- Visible upper shell of a pool robot: frames the lid and shields the tops of both tracks.
- Datum: x rearward from the front axle, y from the middle, z from the floor, mm.
- Body deck: 3.5 screws come from below at (0,±76), z 166, and at (165,±109) and (299,±84), z 186. They reach 7.5 above the deck.
- Lid and control panel fill an opening through (14,±56) (44,±89) (143,±101) (230,±103) (287,±73) (291,±30). Their edges stand at z 197, 214 and 213 at x 56, 145 and 240.
- Handle sockets: y 106 to 142 round x 29, z 150; the handle's legs rise forward from them at 41°.
- Tracks: y 149 to 181; top at z 140 over the front axle, 114 at x 290.
- Full sun, pool water, knocks; no lifting load.
- 50,000 a year.

This is the face the buyer sees, and it carries no load, so it is a 2.5 mm ASA skin, injection moulded and painted. All fixings are on the underside.

The middle follows the height of the lid's edge. A crease then turns it down into a wing each side, about 179 mm from the middle at the widest, which nearly covers the track. Ahead of x = 91 the outline draws in, to about 108 mm at x = 26, to leave room for the handle's sockets and legs.

A thin wing would flap, so between x = 52 and 279 its edge is turned down 7 mm. At the rear the rim runs down to 0.3 mm above the deck and closes the gap.

Six bosses drop to the two deck levels. Their pilots are at least 8.5 mm deep for the 7.5 mm of screw. Round the opening a flat bevel, 4.5 mm wide and 1.4 mm deep, sets the cover's edge below the lid, so small differences in height do not show.

CAD program (CadQuery, mm):

```python
"""Top cover."""

import math
import cadquery as cq

SKIN = 2.5
SEAM = 0.3  # gap between two shells
PILOT = 2.8
BOSS = 7.4
WING_STEPS = (10, 30, 55, 85)
COVER_ROWS = [
    (-48, 168.5, 83, 167, 166, 165, 164, 163),
    (-20, 177.5, 88, 174.5, 169, 166, 164, 162),
    (14, 187, 94, 184.5, 174, 167, 160, 153),
    (56, 200, 100, 197, 183, 169, 152, 132),
    (100, 211, 104, 207, 194, 177.5, 156, 128),
    (145, 219, 108, 214.5, 199, 177, 152, 122),
    (190, 222, 111, 217.5, 200, 175, 148.5, 117),
    (240, 217, 114, 212, 195, 166, 136, 104),
    (272, 210, 116, 203.5, 186.5, 158, 128, 96),
    (298, 201, 117, 192.5, 178.5, 153, 124, 92),
    (324, 188.5, 117, 183, 171, 149, 121, 90),
]
COVER_PLAN = [(-43, 97, 24), (26, 107, 24), (57, 142, 80), (91, 176, 22), (182, 180, 50), (307, 119.5, 44), (317, 55, 200)]
COVER_LIP, LIP_FROM, LIP_TO, COVER_BEVEL = 7, 52, 279, (4.5, 1.4)
OPENING = [(14, 56, 24), (44, 89, 30), (143, 101, 500), (230, 103, 30), (287, 73, 28), (291, 30, 200)]
COVER_SCREWS = [(0, 76, 11), (165, 109, 23), (299, 84, 8.5)]  # x, y, depth of the pilot
DECK_Z, BAY_Z = 166, 186
DECK = [(-60, 161), (-8, DECK_Z, 100), (138, DECK_Z), (140, BAY_Z), (315.5, BAY_Z, 2), (322.5, 164, 40), (330, 120)]


def tan(degrees):
    return math.tan(math.radians(degrees))


def rect(x0, x1, y0, y1):
    return [(x0, y0), (x1, y0), (x1, y1), (x0, y1)]


def whole(half):
    """An outline from its half on the +y side."""
    return [*half, *((x, -y, *rest) for x, y, *rest in reversed(half))]


def pairs(places):
    """Each place on the left and on the right."""
    return [(x, side * y, *rest) for x, y, *rest in places for side in (-1, 1)]


def outline(corners, z, inset=0):
    """The closed wire at z through rounded corners, moved inward by inset."""
    points = [cq.Vector(c[0], c[1], z) for c in corners]
    area = sum(a.x * b.y - a.y * b.x for a, b in zip(points, points[1:] + points[:1]))
    hand = math.copysign(1, area)
    turns = []
    for k, (point, corner) in enumerate(zip(points, corners)):
        into = (point - points[k - 1]).normalized()
        out = (points[(k + 1) % len(points)] - point).normalized()
        left = cq.Vector(0, 0, hand).cross(into + out) * (1 / (1 + into.dot(out)))
        point, convex = point + left * inset, math.copysign(1, hand * into.cross(out).z)
        if len(corner) < 3 or not corner[2]:
            turns.append([point])
            continue
        radius = max(corner[2] - convex * inset, 0.3)
        run = radius * math.tan(math.acos(into.dot(out)) / 2)
        middle = point + left * (convex * radius * (1 - 1 / left.Length))
        turns.append([point - into * run, middle, point + out * run])
    edges = []
    for turn, following in zip(turns, turns[1:] + turns[:1]):
        if len(turn) == 3:
            edges.append(cq.Edge.makeThreePointArc(*turn))
        if (turn[-1] - following[0]).Length > 1e-6:
            edges.append(cq.Edge.makeLine(turn[-1], following[0]))
    return cq.Wire.assembleEdges(edges)


def block(corners, z0, z1, draft=0, inset=0):
    """A solid from the outline at z0 that narrows toward z1 by its draft."""
    start = outline(corners, z0, inset)
    if not draft:
        return cq.Solid.extrudeLinear(start, [], cq.Vector(0, 0, z1 - z0))
    return cq.Solid.makeLoft([start, outline(corners, z1, inset + abs(z1 - z0) * tan(draft))], True)


def peg(at, d, z0, z1, draft=0.5):
    """A round boss or hole of diameter d at z0 that narrows toward z1 by its draft."""
    height = z1 - z0
    return cq.Solid.makeCone(d / 2, d / 2 - height * tan(draft), height, cq.Vector(at[0], at[1], z0))


def trimmed(edge, start, end):
    """The part of an edge between two fractions of its length."""
    return edge.trim(edge.paramAt(start), edge.paramAt(end))


def closed_below(x, edges):
    """The section at x under a run of edges."""
    a, b = edges[0].startPoint(), edges[-1].endPoint()
    corners = [b, cq.Vector(x, b.y, 60), cq.Vector(x, a.y, 60), a]
    return cq.Wire.assembleEdges([*edges, *(cq.Edge.makeLine(p, q) for p, q in zip(corners, corners[1:]))])


def arched(x, crown, half, edge, power):
    points = [cq.Vector(x, half * k / 4, crown - (crown - edge) * abs(k / 4) ** power) for k in range(-4, 5)]
    return cq.Edge.makeSpline(points, parameters=list(range(9)))


def cover_form(depth=0):
    """All that lies under the top cover's face, depth below it: a crowned roof, a rounded crease and a wing each side."""
    sections = []
    for x, crown, y, z, *wing in COVER_ROWS:
        y -= 0.55 * depth
        roof = trimmed(arched(x, crown - depth, y, z - depth, 2.6), 0.012, 0.988)
        slope = [(y + step, height - depth) for step, height in zip((0, *WING_STEPS), (z, *wing))]
        left_wing = trimmed(cq.Edge.makeSpline([cq.Vector(x, -v, w) for v, w in reversed(slope)]), 0, 0.975)
        right_wing = trimmed(cq.Edge.makeSpline([cq.Vector(x, v, w) for v, w in slope]), 0.025, 1)
        left = cq.Edge.makeBezier([left_wing.endPoint(), cq.Vector(x, -y, z - depth), roof.startPoint()])
        right = cq.Edge.makeBezier([roof.endPoint(), cq.Vector(x, y, z - depth), right_wing.startPoint()])
        sections.append(closed_below(x, [left_wing, left, roof, right, right_wing]))
    return cq.Solid.makeLoft(sections)


def deck_height(x):
    return BAY_Z if x > DECK[2][0] else DECK_Z


plan = whole(COVER_PLAN)
form = cover_form()
wings = block(plan, 230, 125, 0.5).cut(block(plan, 231, 124, -0.5, SKIN + 1.8))
lips = wings.intersect(block(rect(LIP_FROM, LIP_TO, -200, 200), 235, 120, 0.5))
tail = wings.intersect(block(rect(LIP_TO, 330, -100, 100), 235, BAY_Z + SEAM, 0.5))
bosses = [peg(s, BOSS, deck_height(s[0]), 230, -0.5) for s in pairs(COVER_SCREWS)]
hollow = cover_form(SKIN).cut(lips.cut(form.moved(cq.Location((0, 0, -COVER_LIP)))), tail, *bosses)

cover = (
    cq.Workplane(obj=form)
    .intersect(cq.Workplane(obj=block(plan, 230, 125, 0.5)))
    .cut(cq.Workplane(obj=hollow))
    .cut(cq.Workplane(obj=block(whole(OPENING), 170, 240)))
)

# the bevel is wide on the roof and shallow on the wall of the opening;
# chamfer lays its first length on the first face of the edge
roof = cover.faces().filter(lambda face: len(face.innerWires()) > 0).sort(lambda face: face.Area())[-1].val()
rim = roof.innerWires()[0].Edges()
first_face = rim[0].ancestors(cover.val(), "Face").Faces()[0]
bevel = COVER_BEVEL if first_face.isSame(roof) else COVER_BEVEL[::-1]
cover = cover.newObject(rim).chamfer(*bevel)

for s in pairs(COVER_SCREWS):
    cover = cover.cut(cq.Workplane(obj=peg(s, PILOT + 0.1, deck_height(s[0]), deck_height(s[0]) + s[2])))

result = cover
```
